- Job: gives a robot's cast base a flat, accurately drilled seat on top of a welded steel riser.
- Below: the riser's top plate, 980 mm across and 20 mm thick, with a central manhole of 420 mm that must stay usable.
- Above: the base's foot, 690 × 610 mm. From its centre, it has holes for M20 screws at (±295, ±205) and (±235, ±262), and for two 20 mm locating pins at (300, 260) and (−300, −260).
- Load: a tipping moment of about 15 kN m from any side, reversing as the robot swings.
- The riser warps when it is welded, but the foot must lie flat.
- Indoors, in oil mist.
- 400 a year.

The seat has to be flat after welding, so the plate is flame-cut from 30 mm S235, welded to the riser, and only then faced to 24 mm, tapped and reamed. The 6 mm that come off leave room for the warp; with 25 mm plate, 1 mm might not clean up the whole face. Welding can't spoil what is machined after it.

At 770 × 660 mm it frames the foot by 40 and 25 mm. The corners are rounded by 40 mm, which brings them within 1 mm of the top plate's rim; left square, they would stick out 17 mm. The 480 mm bore keeps the manhole clear and leaves a 30 mm ledge round it for an inner weld.

Eight M20 threads go right through, which gives 1.2 diameters of thread. Across a corner, the tipping moment pulls on one screw with 15 kN m × √((235 / 569,000)² + (262 / 442,700)²) = 11 kN. Two reamed 20 mm holes take the locating pins. The plate has no holes to hold it in the machine: once it is welded on, they would end at the riser's top plate and hold nothing. The riser is clamped by its lower end instead.

The part in FreeCAD (millimetres):

```python
"""Mounting plate."""

import FreeCAD as App
import Part
from FreeCAD import Vector


def grid(us, vs):
    return [(u, v) for u in us for v in vs]


def drill(spots, d, depth):
    """Drills for holes of that depth from the top face."""
    return [Part.makeCylinder(d / 2, depth + 0.5, Vector(x, y, -depth)) for x, y in spots]


MANHOLE_D = 420
PAD_T = 24
BASE_SCREWS = grid((-295, 295), (-205, 205)) + grid((-235, 235), (-262, 262))
BASE_DOWELS = [(300, 260), (-300, -260)]
PAD_HOLES = drill(BASE_SCREWS, 20, PAD_T + 6) + drill(BASE_DOWELS, 20, PAD_T + 1)  # made after welding, with the riser clamped by its lower end

plate = Part.makeBox(770, 660, PAD_T, Vector(-385, -330, -PAD_T))
plate = plate.makeFillet(40, [e for e in plate.Edges if e.BoundBox.ZLength > PAD_T / 2])
manhole = Part.makeCylinder((MANHOLE_D + 60) / 2, PAD_T + 2, Vector(0, 0, -PAD_T - 1))
plate = plate.cut([manhole] + PAD_HOLES)

result = plate
Part.show(result)
```
